- Deck of a tracked pool cleaner: carries the handle and lid, and lets two jets out upward. Fingers must stay out of the pumps.
- Datum: x from the middle, y rearward from the outlets' line, z from the pool floor.
- Chassis seats: (±103, −329, 165), (±62, 94, 189), (±121, 94, 189). Its side flange is at z 183 at y 0 and rises 6 in 100 rearward.
- Pump ducts: 67.7 across, at (±111, 0), tops at z 233.
- Key pod: 56.5 across, 14 high, at (0, 0), underside z 226.
- Tether: collar 15.4 across at (0, 65), held by a clamp (slot 9.3 wide), top at z 224.5.
- Lid: 306 × 239, rear edge y −55; hinge feet at x ±78, y −292 to −240, z 174.
- Latch button: 36 × 11, front face y −54. Latch holder: seats (±30, −41, 222.2). Lid lifter: pin 3.6 across at (26, −56.5).
- Basket rim: 246 × 150, centred y −148, z 180; lifts out.
- Handle liner: seats (±101, −343, 178), (±102, −315, 178).
- Guide wheels: 45 across, 20.5 wide, centred (±127.25, −347, 178), on pins 30 long.
- Foam blocks: tops 72 × 56, centred (±58, −273), z 166; the shell holds them down.
- 200 N forward on the handle, or upward on the tether.
- Sun, chlorinated water. 20,000 a year.

The shell stands in the sun and is large and curved, so it is injection moulded in ASA with 2.5 mm walls. All bosses and ribs hang from its underside, so the core forms them as it draws.

The carrying slot is 158 × 37.5 mm at the top, room for a whole hand. The handle stays open below, where the liner closes it; a closed tube would not come off the core.

Each outlet has six slats, 2.6 mm thick at 9 mm pitch. The gaps are 6.4 mm, and 6.7 mm beside the rim, so a child's test finger, 8.6 mm thick, stays out. Four slats at 11.6 mm pitch would stop a 12 mm test finger, but their gaps of 9 to 11.8 mm would let the child's in, and the blades turn 38 mm below the slats' tops, within its reach. The two further slats cost a tenth of the open area. Under each outlet a thin sleeve slips over the pump duct with under 1 mm of play, so that little of the jet runs back under the deck.

The tether's clamp is pulled up against a boss 22 mm across with a bore of 15.7 mm at that end. Less the clamp's slot, about 155 mm² carries 200 N, or 1.3 MPa, so the clamp's screws only hold it in place.

The model, in CadQuery:

```python
"""Top shell. x and z are the brief's; y = 0 lies 138 ahead of the outlets' line, which is at DECK_Y."""

import math
import cadquery as cq

SIDES = (-1, 1)
WALL, DRAFT, LEAST_DRAFT, SHUT_DRAFT = 2.5, 1, 0.6, 3
BIG_PILOT = 2.7
BIG_BOSS = 7.5
MID_PILOT = 2.2
MID_HOLE = 3.5
MID_BOSS = 6.4
DOWEL_PLAY = 0.15
SHELL_ROWS = [(-228, 128, 189.5, 190.5, 152, 181), (-210, 126, 193, 194.5, 154, 185), (-184, 124, 197, 198.5, 158.5, 179),
              (-157, 126, 200, 201, 163, 177.5), (-120, 136, 200.5, 204, 169, 181), (-75, 145, 205, 209, 173, 186),
              (-26, 149, 212, 217, 175, 193), (24, 150, 219.5, 226, 175, 201), (83, 147, 226, 232.5, 173.5, 211),
              (115, 144, 230, 236, 171, 215), (160, 140, 231, 240, 168, 216), (195, 137, 227, 238, 163, 209),
              (220, 134, 218, 226, 159, 203), (245, 131, 204, 208, 155, 197)]
SHELL_FRONT, SHELL_REAR, SHELL_LEAN = -223.5, 241, 2
RIM_Z, RIM_SLOPE, RIM_FRONT_Z = 175, 0.06, 165
LIP_Z = 187
WING_Y = -194
SLOT_REAR, SLOT_FRONT, SLOT_HALF, SLOT_TOP, SLOT_JOINT, SLOT_DRAFT = -167, -204.5, 79, 200, 181, 8
NOTCH_IN, NOTCH_OUT, NOTCH_REAR = 115.5, 139, -185
OUTLET_X, DECK_Y, OUTLET_Z, OUTLET_D, OUTLET_TILT = 111, 138, 247, 61, 2
SLATS, SLAT_ANGLE, SLAT_PITCH, SLAT_DEPTH, SLAT_THICK = 6, 45, 9, 9, 2.6  # the gaps keep out a child's test finger, 8.6 thick
TIP_X, TIP_Y, TIP_Z = 149.5, -204, 190.5  # the flat step beside each guide wheel
FINS = [(111, 180, 241, 231), (130.5, 175, 234, 221)]  # x, y at the root, z at the root, z at the tip
TETHER_Y = 203
TETHER_Z = 241
TETHER_BORE = 16
VENT_SLOTS = [(96.5, -186, 90), (82, -211.5, 0)]
CLAMP_Z = 224.5
CLAMP_SCREW = 17
FRONT_SCREW = (103, -191)
REAR_SCREWS = [(62, 232), (121, 232)]
REAR_SEAT = 189
LINER_SCREWS = [(101, -205), (102, -177)]
LINER_SEAT = 178
LID_EDGE = [(127, -156), (138.5, -141), (144.5, -119), (149, -72), (152, -25), (153, 20), (152, 57), (148, 83)]
LID_FRONT = LID_EDGE[0][1]
LID_REAR = LID_EDGE[-1][1]
LID_GAP = 0.8
RECESS_Z, RECESS_SLOPE, WELL_Z, WELL_REAR = 206, 0.15, 174, -98.5
HINGE_X = 78
HINGE_Y = -139
BLOCK_SCREWS = (16, 32)
BLOCK_PEGS = (-9, 24)
PEG_D = 3
LATCH_HALF = 18
LATCH_LENGTH = 11
LATCH_Z = 222.5
LATCH_Y = LID_REAR + 1
LATCH_SCREW = (30, 97)
LATCH_TOE = -9
SILL_Z = -8.2
LIFTER_AT = (26, 81.5)
LIFTER_D = 3.6
KEY_Z = 240
KEY_RING_D = 67
POD_Z = 226
POD_R = 28
POD_SCREW = 19
POD_CABLE = (9, -9)
GUIDE_Y = -209
GUIDE_Z = 178
FOAM_Z = 120
FOAM_SIZE = (74, 58, 46)
BASKET_Y = -10
BASKET_TOP = 180
BASKET_HALF = 118
BASKET_DEPTH = 70
BOX_ROOF = 160
PLUG_D = 14.5
SEAT_TOP = 10
CAP_T = 3
DUCT_R = 30.7
DUCT_WALL = 2.1
DUCT_TOP = 233
DUCT_PLAY = 0.75


def tan(degrees):
    return math.tan(math.radians(degrees))


def both(*solids):
    """The solids and their mirror images across the robot's middle."""
    return [*solids, *(s.mirror("YZ") for s in solids)]


def pairs(points):
    return [(s * x, y) for x, y in points for s in SIDES]


def outline(points, plane=cq.Plane.named("XY")):
    """A face through corners (u, v) or (u, v, radius)."""
    face = cq.Face.makeFromWires(cq.Wire.makePolygon([cq.Vector(p[0], p[1], 0) for p in points], close=True))
    for p in points:
        if len(p) > 2 and p[2] > 0:
            face = face.fillet2D(p[2], [min(face.Vertices(), key=lambda v: math.hypot(v.X - p[0], v.Y - p[1]))])
    return face.moved(cq.Location(plane))


def block(x0, x1, y0, y1, z0, z1, r=0, draft=0):
    """A block that has these sizes at z0 and narrows toward z1 by the draft; a negative draft widens it."""
    if draft < 0:
        g = abs(z1 - z0) * tan(-draft)
        return block(x0 - g, x1 + g, y0 - g, y1 + g, z1, z0, r + g if r else 0, -draft)
    plane = cq.Plane(((x0 + x1) / 2, (y0 + y1) / 2, z0), (1, 0, 0), (0, 0, z1 - z0))
    profile = cq.Sketch().rect(x1 - x0, y1 - y0)
    if r:
        profile = profile.vertices().fillet(r)
    return cq.Workplane(plane).placeSketch(profile).extrude(abs(z1 - z0), taper=draft).val()


def post(d, z0, z1, at=(0, 0), draft=0):
    """A round post, d across at z0, that narrows toward z1 by the draft."""
    foot, up, high = cq.Vector(*at, z0), cq.Vector(0, 0, z1 - z0), abs(z1 - z0)
    return cq.Solid.makeCone(d / 2, d / 2 - high * tan(draft), high, foot, up) if draft else cq.Solid.makeCylinder(d / 2, high, foot, up)


def pilot(d, z0, z1, at=(0, 0)):
    """A screw's pilot hole, d across at half its depth, with a lead-in at z0."""
    lead, taper = math.copysign(0.4, z1 - z0), abs(z1 - z0) / 2 * tan(LEAST_DRAFT)
    return turned([(0, z0), (d / 2 + 0.4, z0), (d / 2 + taper, z0 + lead), (d / 2 - taper, z1), (0, z1)]).moved(cq.Location((*at, 0)))


def turned(points):
    """Corners (r, z) or (r, z, radius) revolved about z."""
    return cq.Solid.revolve(outline(points, cq.Plane.named("XZ")), 360, cq.Vector(0, 0, 0), cq.Vector(0, 0, 1))


def across(points, x0, x1):
    """Corners (y, z) extruded along x."""
    return cq.Workplane("YZ", origin=(x0, 0, 0)).polyline(points).close().extrude(x1 - x0).val()


def between(first, second):
    return cq.Solid.makeLoft([first, second], True)


def eased(rows, at):
    """The row at that first value, on curves through the rows that never overshoot them."""
    rates = [[(v - u) / (b[0] - a[0]) for u, v in zip(a, b)] for a, b in zip(rows, rows[1:])]
    slopes = [rates[0], *([2 * p * q / (p + q) if p * q > 0 else 0 for p, q in zip(a, b)] for a, b in zip(rates, rates[1:])), rates[-1]]
    k = max(0, min(len(rows) - 2, sum(r[0] <= at for r in rows) - 1))
    h = rows[k + 1][0] - rows[k][0]
    t = (at - rows[k][0]) / h
    return [(1 + 2 * t) * (1 - t) ** 2 * a + t * (1 - t) ** 2 * h * p + t * t * (3 - 2 * t) * b + t * t * (t - 1) * h * q
            for a, b, p, q in zip(rows[k], rows[k + 1], slopes[k], slopes[k + 1])]


def rim_z(y):
    return RIM_Z + RIM_SLOPE * y


def skin_z(x, y):
    """About how high the shell's deck or rail lies."""
    _, deck_x, deck_z, middle, side_x, side_z = eased(SHELL_ROWS, y)
    return middle + (deck_z - middle) * (x / deck_x) ** 2 if abs(x) < deck_x else deck_z + (side_z - deck_z) * (abs(x) - deck_x) / (side_x - deck_x)


def under_rim():
    kink = (RIM_FRONT_Z - RIM_Z) / RIM_SLOPE
    return across([(-320, 60), (320, 60), (320, rim_z(320)), (kink, RIM_FRONT_Z), (WING_Y, RIM_FRONT_Z), (WING_Y - 36, RIM_FRONT_Z + 12), (-320, RIM_FRONT_Z + 12)], -280, 280)


def under_recess(lift=0):
    return across([(-240, 120), (180, 120), *((y, RECESS_Z + y * RECESS_SLOPE + lift) for y in (180, -240))], -240, 240)


def hinge_well(t):
    """The room that the lid's nose dips into, grown by t."""
    return across([(-250, WELL_Z - t), (WELL_REAR - 0.4 + t, WELL_Z - t), (WELL_REAR + 0.2 + t, 200), (-250, 200)], -250, 250)


def shell_section(y, t):
    """The shell's outline at y, a depth t under its skin: crowned deck, sloping rails, leaning sides."""
    _, deck_x, deck_z, middle, side_x, side_z = eased(SHELL_ROWS, y)
    climb = (eased(SHELL_ROWS, y + 1)[3] - eased(SHELL_ROWS, y - 1)[3]) / 2
    fall = (deck_z - side_z) / (side_x - deck_x)
    drop = t * math.hypot(1, climb)
    deck_x, deck_z, side_x = deck_x - t * fall / 2.5, deck_z - drop, side_x - t
    side_z -= t * (math.hypot(1, fall, 0.6 * climb) - fall)
    low, lean = 150, tan(SHELL_LEAN)
    half = [(side_x + (side_z - low) * lean, low), (side_x + 1.5 * lean, side_z - 1.5), (side_x - 0.4, side_z - 0.1), (side_x - 1.5, side_z + 1.5 * fall),
            ((side_x + deck_x) / 2, (side_z + deck_z) / 2 + 0.8), (deck_x, deck_z)]
    right, left = ([cq.Vector(s * x, y, z) for x, z in half] for s in (1, -1))
    arc, line = cq.Edge.makeThreePointArc, cq.Edge.makeLine
    return cq.Wire.assembleEdges([line(*right[:2]), arc(*right[1:4]), arc(*right[3:]), arc(right[-1], cq.Vector(0, y, middle - drop), left[-1]),
                                  arc(*left[:2:-1]), arc(*left[3:0:-1]), line(left[1], left[0]), line(left[0], right[0])])


def lid_plan(grow, z):
    side = [cq.Vector(x + grow, y + grow * ((y == LID_REAR) - (y == LID_FRONT) - 0.5 * (LID_FRONT < y < -130)), z) for x, y in LID_EDGE]
    other = [cq.Vector(-p.x, p.y, z) for p in side[::-1]]
    return cq.Wire.assembleEdges([cq.Edge.makeSpline(side), cq.Edge.makeLine(side[-1], other[0]),
                                  cq.Edge.makeSpline(other), cq.Edge.makeLine(other[-1], side[0])])


def slot_plan(grow, z):
    """The carrying slot at height z."""
    g = grow - (SLOT_TOP - z) * tan(SLOT_DRAFT)
    half = [(SLOT_HALF - 2 + g, SLOT_FRONT - g, 13 + g), (SLOT_HALF + g, SLOT_REAR + g, 5 + g)]
    return outline(half + [(-x, y, r) for x, y, r in half[::-1]], cq.Plane.named("XY", (0, 0, z))).outerWire()


def outlet_place():
    return cq.Location((OUTLET_X, DECK_Y, OUTLET_Z), (1, 0, 0), -OUTLET_TILT) * cq.Location((0, 0, 0), (0, 1, 0), OUTLET_TILT)


def fin(x, root, root_z, tip_z, t):
    """A tail fin, a depth t under its skin."""
    top, sink = (2 if t < WALL else 0.9), 2.6 * t
    first, last = (root + t, root_z - sink), (SHELL_REAR - 1.6 - t, tip_z - sink)
    ridge = [cq.Vector(x + s * top, y, z) for (y, z), s in zip((first, first, last, last), (-1, 1, 1, -1))]
    foot = [cq.Vector(p.x + s * (p.z - 197) * tan(13 if s > 0 else 28), p.y + end * 0.6, 197) for p, s, end in zip(ridge, (-1, 1, 1, -1), (-1, -1, 1, 1))]
    return between(cq.Wire.makePolygon(foot, close=True), cq.Wire.makePolygon(ridge, close=True))


def shell_body(t):
    """All that lies deeper than t under the shell's skin."""
    first, last, count = SHELL_ROWS[0][0], SHELL_ROWS[-1][0], 30
    body = cq.Solid.makeLoft([shell_section(first + (last - first) * k / count, t) for k in range(count + 1)])
    body = body.intersect(across([(SHELL_FRONT - 1.5 + t, 152), (SHELL_REAR + 1.5 - t, 152), (SHELL_REAR - 2.3 - t, 260), (SHELL_FRONT + 2.3 + t, 260)], -200, 200))
    top = OUTLET_D / 2 + 3
    collar = turned([(0, -27), (top + 13 - 1.1 * t, -27), (top + 5 - 1.1 * t, -13, 20), (top - 0.65 * t, -1.2 * t, 1.5), (0, -1.2 * t)]).moved(outlet_place())
    mound = turned([(0, 224), (56 - 1.4 * t, 224), (40 - 0.3 * t, KEY_Z - 5 - t, 14), (KEY_RING_D / 2 + 1.5 - 0.4 * t, KEY_Z - t, 2), (0, KEY_Z - t)])
    mound = mound.moved(cq.Location((0, DECK_Y, 0)))
    neck = TETHER_BORE / 2 + WALL - t
    boss = turned([(0, 213), (neck + 16 - 0.2 * t, 213), (neck + 14 - 0.2 * t, 229 - t, 8), (neck + 0.4, 238.6 - t, 2), (neck, TETHER_Z - t), (0, TETHER_Z - t)])
    boss = boss.moved(cq.Location((0, TETHER_Y, 0)))
    tip = block(NOTCH_OUT - 3, TIP_X - t, SHELL_FRONT + 3 + t, TIP_Y - t, TIP_Z - t, 181.5, 1, -12)
    body = body.fuse(*both(collar, tip, *(fin(*f, t) for f in FINS)), mound, boss)
    gap = LID_GAP + t
    recess = between(lid_plan(gap - 0.2, 168), lid_plan(gap + 1.2, 250)).cut(under_recess(-t).cut(hinge_well(t)))
    bay = block(-BASKET_HALF - 8 - t, BASKET_HALF + 8 + t, BASKET_Y - BASKET_DEPTH - 8 - t, BASKET_Y + BASKET_DEPTH + 8 + t, BASKET_TOP - 6 - t, 222, 16 + t, -1.5)
    slot = between(slot_plan(t, SLOT_JOINT - 1 - t), slot_plan(t, 210))
    notch = block(NOTCH_IN - t, NOTCH_OUT + t, -250, NOTCH_REAR + t, 160, 210, 3 + t, -1)
    pocket = post(2 * POD_R + 1 + 2 * t, POD_Z - t, KEY_Z + 5, (0, DECK_Y), -DRAFT)
    return body.cut(recess).cut(bay).cut(slot, pocket, *both(notch))


def shell_trims():
    """What the core takes off the shell's walls from below."""
    return [block(-BASKET_HALF - 16, BASKET_HALF + 16, BASKET_Y - BASKET_DEPTH - 16, BASKET_Y + BASKET_DEPTH + 16, 150, BASKET_TOP - 4),
            block(-SLOT_HALF - 5, SLOT_HALF + 5, SLOT_FRONT - 4, SLOT_REAR + 3, 150, SLOT_JOINT),
            block(-NOTCH_IN - 3, NOTCH_IN + 3, -250, SHELL_FRONT + 6, 150, LIP_Z, draft=3),
            *both(block(NOTCH_IN - 8, NOTCH_IN + 6, -230, NOTCH_REAR - 2, 150, LIP_Z, draft=3),
                  block(NOTCH_OUT - 6, NOTCH_OUT + 6.5, GUIDE_Y - 10, GUIDE_Y + 10, 150, GUIDE_Z + 6.4, draft=3),
                  block(NOTCH_OUT - 2, NOTCH_OUT + 6.4, GUIDE_Y, NOTCH_REAR + 7, 150, GUIDE_Z + 6.2, draft=3),
                  block(NOTCH_IN - 8, NOTCH_OUT + 6, SHELL_FRONT + 3, NOTCH_REAR + 6, 150, RIM_FRONT_Z + WALL + 0.4, draft=3))]


def latch_opening():
    return block(-LATCH_HALF - 1.55, LATCH_HALF + 1.55, LID_REAR - 1.2, LATCH_Y + LATCH_LENGTH + 1.55, 212, 242, 3.4, SHUT_DRAFT)


def shell_screws():
    """Each screw's place, and the height at which its boss stands on the chassis."""
    return [*((at, RIM_FRONT_Z) for at in pairs([FRONT_SCREW])), *((at, REAR_SEAT) for at in pairs(REAR_SCREWS))]


def clamp_screws():
    return pairs([(CLAMP_SCREW, TETHER_Y)])


def tether_way():
    """The boss's bore: the tether's plug and anchor pass it from above."""
    return post(TETHER_BORE + 0.1, TETHER_Z + 2, CLAMP_Z, (0, TETHER_Y), LEAST_DRAFT)


def duct_sleeve():
    """Slips over a pump's duct, so that the jet doesn't run back under the shell."""
    r, low = duct_rim() + DUCT_PLAY, DUCT_TOP - 9
    sleeve = turned([(r + 0.6, low), (r + 1.6, low), (r + 1.9, low + 26), (r - 0.2, low + 26), (r + 0.1, low + 1)])
    return sleeve.moved(cq.Location((OUTLET_X, DECK_Y, 0), (0, 0, 1), 20))


def hinge_screws(behind):
    return [(s * HINGE_X, HINGE_Y + y) for s in SIDES for y in behind]


def duct_rim():
    """The duct's outer radius at its top."""
    return DUCT_R + DUCT_WALL + (DUCT_TOP - BOX_ROOF - SEAT_TOP - CAP_T) * tan(DRAFT)


part = shell_body(0).cut(shell_body(WALL).cut(*both(duct_sleeve()))).clean()
part = part.cut(under_rim(), *shell_trims()).clean()

# under the skin: screw bosses, stops for the latch button, ribs of the handle, ribs under the hinges that also hold the foam down,
# stops for the guide pins, the latch's toe and the lifter, and the seat of the tether's clamp
bosses = [*shell_screws(), *[(at, LINER_SEAT) for at in pairs(LINER_SCREWS)]]
small = [*[(at, LATCH_Z - 0.3) for at in pairs([LATCH_SCREW])], *[(at, CLAMP_Z) for at in clamp_screws()]]
inside = [post(d, z, 240, at, -LEAST_DRAFT) for d, places in ((BIG_BOSS, bosses), (MID_BOSS, small)) for at, z in places]
inside += both(block(LATCH_HALF + 1.4, LATCH_HALF + 3.2, LID_REAR + 3, LID_REAR + 13, LATCH_Z + WALL, 240, draft=-LEAST_DRAFT))
inside += [block(x - 1, x + 1, LATCH_Y + LATCH_TOE - 1, LID_REAR, LATCH_Z + SILL_Z, 219, draft=-DRAFT) for x in (-6, 6)]
inside += [post(LIFTER_D + 3.8, LATCH_Z + SILL_Z, 219, LIFTER_AT, -DRAFT)]
inside += both(*(block(x - 0.7, x + 0.7, SHELL_FRONT + 4, SLOT_FRONT + 1, 184, 200, draft=-LEAST_DRAFT) for x in (14, 64)))
inside += both(*(block(x - 0.9, x + 0.9, LID_FRONT - 2, WELL_REAR + 1, FOAM_Z + FOAM_SIZE[2], WELL_Z - 2, draft=-LEAST_DRAFT) for x in (30, HINGE_X - 8, HINGE_X + 8)))
inside += both(block(NOTCH_OUT + 4.1, NOTCH_OUT + 5.6, GUIDE_Y - 5, GUIDE_Y + 5, GUIDE_Z - 3, 200, draft=-LEAST_DRAFT))
inside += [post(TETHER_BORE + 6, CLAMP_Z, TETHER_Z - 1.5, (0, TETHER_Y), -LEAST_DRAFT)]
part = part.fuse(inside[0].fuse(*inside[1:]).intersect(shell_body(WALL / 2))).clean()

# outlet grilles
part = part.cut(*both(post(OUTLET_D, -4, 2).moved(outlet_place()))).clean()
slats = [block(-40, 40, k * SLAT_PITCH - SLAT_THICK / 2, k * SLAT_PITCH + SLAT_THICK / 2, -0.6, -0.6 - SLAT_DEPTH, draft=4)
         .rotate(cq.Vector(0, 0, 0), cq.Vector(0, 0, 1), -SLAT_ANGLE)
         .intersect(post(OUTLET_D + 2, -0.3, -10, draft=-24)) for k in (n - (SLATS - 1) / 2 for n in range(SLATS))]
part = part.fuse(*both(*(s.moved(outlet_place()) for s in slats))).clean()

# openings and holes
part = part.cut(latch_opening(), tether_way(), post(LIFTER_D + 0.4, 212, 220, LIFTER_AT)).clean()
part = part.cut(*both(*(block(-2.6, 2.6, -1.1, 1.1, 186, 204, 1).moved(cq.Location((x, y, 0), (0, 0, 1), turn)) for x, y, turn in VENT_SLOTS))).clean()
holes = [pilot(BIG_PILOT, z, min(max(skin_z(*at) - 3, z + 11.3), z + 27), at) for at, z in bosses]
holes += [pilot(MID_PILOT, z, z + 8, at) for at, z in small]
holes += [post(MID_HOLE, WELL_Z - 4, WELL_Z + 1, at) for at in hinge_screws(BLOCK_SCREWS)]
holes += [post(PEG_D + DOWEL_PLAY, WELL_Z - 4, WELL_Z + 1, at) for at in hinge_screws(BLOCK_PEGS)]
holes += [post(3, WELL_Z - 4, WELL_Z + 1, at) for at in pairs([(120, WELL_REAR - 4)])]  # drains
holes += [post(MID_HOLE, POD_Z - 4, POD_Z + 1, (s * POD_SCREW, DECK_Y)) for s in SIDES]
holes += [post(PLUG_D + 0.7, POD_Z - 4, POD_Z + 1, (POD_CABLE[0], DECK_Y + POD_CABLE[1])), post(6, POD_Z - 4, POD_Z + 1, (0, DECK_Y))]
part = part.cut(*holes).clean()

result = cq.Workplane(obj=part)
```
